A sealed motor controller rides inside a drone's tail boom, where no air reaches it. In flight, air streams along the boom's outside; the propeller turns about 650 mm behind the controller and blows none onto it. Design the part that holds the controller and carries its heat to the tube.

- Tube: aluminium, bore 55.35 mm, wall 0.9 mm.
- The controller has a flat base of 28 × 45 mm, with two M2.5 screws 33 mm apart on its long centreline, which lies along the tube.
- Two M3 screws come through the tube's wall from outside, 16 mm apart along the tube and centred on the controller.
- Heat: up to 60 W.
- The controller's base must stay at least 19 mm from the tube's axis, because cables pass there.
- The part slides in from the tube's end, and must come out again for repair.
- Volume: 300 a year.

Heat decides the shape: flat against the controller, round against the tube, and as little metal as possible between. That is a constant section, so I extrude it in 6061 and saw it to 48 mm. Drilling and tapping follow, all from the flat face.

The bar is 30 mm wide, just over the controller's base. Its back has the bore's own radius, so thermal paste fills only a thin film over about 1,500 mm². It is 6 mm thick in the middle and 1.6 mm at the edges, 4.6 mm on average. At 60 W the metal itself adds only about 1 K.

The 6 mm in the middle also gives the M3 screws about 5 mm of thread, and they pull the round back against the tube. The controller's base ends up 21.7 mm from the axis. Screws and paste, with no adhesive, let the whole unit come out.

The part in CadQuery (millimetres):

```python
"""Cooler. Carries a pusher's controller, and hands its heat through paste to the boom's tube, which the air of flight cools.
The controller's base lies on z = 0; the tube's axis runs along y at z = -21.7."""

import cadquery as cq

BOOM_D, BOOM_WALL = 57.15, 0.9
BORE_R = BOOM_D / 2 - BOOM_WALL
CONTROLLER_SCREWS = 33
COOLER = (30, 48, 6)
COOLER_SCREWS = 16
CONTROLLER_HOLES = [(0, k * CONTROLLER_SCREWS / 2) for k in (-1, 1)]
COOLER_HOLES = [(0, k * COOLER_SCREWS / 2) for k in (-1, 1)]


def round_backed(size):
    """A bar whose back fits the bore of the boom."""
    width, length, height = size
    bore = (
        cq.Workplane("XZ", origin=(0, 0, height - BORE_R))
        .circle(BORE_R)
        .extrude(length, both=True)
    )
    return (
        cq.Workplane("XY")
        .box(width, length, height, centered=(True, True, False))
        .intersect(bore)
    )


result = (
    round_backed(COOLER)
    .faces("<Z")
    .workplane(origin=(0, 0, 0))
    .pushPoints(COOLER_HOLES)
    .hole(3)  # M3
    .faces("<Z")
    .workplane(origin=(0, 0, 0))
    .pushPoints(CONTROLLER_HOLES)
    .hole(2.5)  # M2.5
)
```
